- Where a 24 kV cable's earthed screen is cut, the field crowds at the edge. This piece continues the screen and leads it away from the insulation.
- Datum: top of the cable's sheath, z = 0, cable axis upward.
- Cable: screen 33 to 35 mm across up to its cut edge at z = 12; insulation 31 to 33 mm above.
- Connector: pushed down over it. Recess 46 mm across and 8 mm deep from z = 0, then a 42 mm bore that is earthed up to z = 24. This piece must stop the connector and touch that bore.
- A live screen, bored 42 mm, begins at z = 88.
- An insulating silicone sleeve, 43 mm outside and 29 mm bore, is moulded on above.
- It must not slide down the cable when the connector is pushed on.
- 30,000 a year.

Conductive liquid silicone stretches with the cable and bonds to the silicone sleeve. It is injected, with the tool parting at the collar and at the step in the bore, so the flare has no seam.

The first 12 mm is bored 31.5 mm and grips the cable's screen. There the bore steps down to 29 mm, and the step rests on the screen's cut edge while the foot rests on the sheath. The piece therefore can't be dragged down.

The 29 mm bore covers about 6 mm of insulation past the cut. It then leaves on a 30 mm radius, tangent to the cable, so there is no sharp edge where the field crowds. The flare opens to a rounded nose at z = 37, 51 mm from the live screen.

Outside, a 46.5 mm collar, 8 mm high, fills the recess and stops the connector. The 43 mm body above it is squeezed in the 42 mm bore, which earths it.

The part in CadQuery (millimetres):

```python
"""Stress cone. Conductive end of the adapter, which is this piece and its silicone sleeve. Its foot bears on the cable's sheath and
its step on the screen's cut edge, so the connector can't drag it down; the connector seats on its collar. Past the step it leaves the cable's insulation on a tangent."""

import cadquery as cq

CABLE_BORE = 42
COLLAR_BORE = 46
COLLAR_L = 8
ADAPTER_D = CABLE_BORE + 1
ADAPTER_BORE = 29
COLLAR_D, STEP_BORE, STEP_L = COLLAR_BORE + 0.5, ADAPTER_BORE + 2.5, 12
STRESS_L, STRESS_KNEE, STRESS_R = 37, 23, 30


def profile(*corners):
    """A closed outline through corners (u, v), or (u, v, radius) where it is rounded."""
    points = [c[:2] for c in corners]
    outline = cq.Sketch().polygon(points + points[:1])
    for u, v, radius in (c for c in corners if len(c) == 3):
        outline = outline.reset().vertices(cq.selectors.NearestToPointSelector((u, v, 0))).fillet(radius)
    return outline.reset()


def stress_profile():
    """Half section of the stress cone, from its foot over the collar and the nose, and down the flare to the step."""
    bore, out, collar = ADAPTER_BORE / 2, ADAPTER_D / 2, COLLAR_D / 2
    return profile((STEP_BORE / 2, 0, 1.5), (collar, 0, 1), (collar, COLLAR_L, 0.8), (out, COLLAR_L), (out, STRESS_L, 1),
                   (out - 2.5, STRESS_L, 1.7), (bore, STRESS_KNEE, STRESS_R), (bore, STEP_L, 0.5), (STEP_BORE / 2, STEP_L))


cone = cq.Workplane("XZ").placeSketch(stress_profile()).revolve(360, (0, 0, 0), (0, 1, 0))

result = cone
```
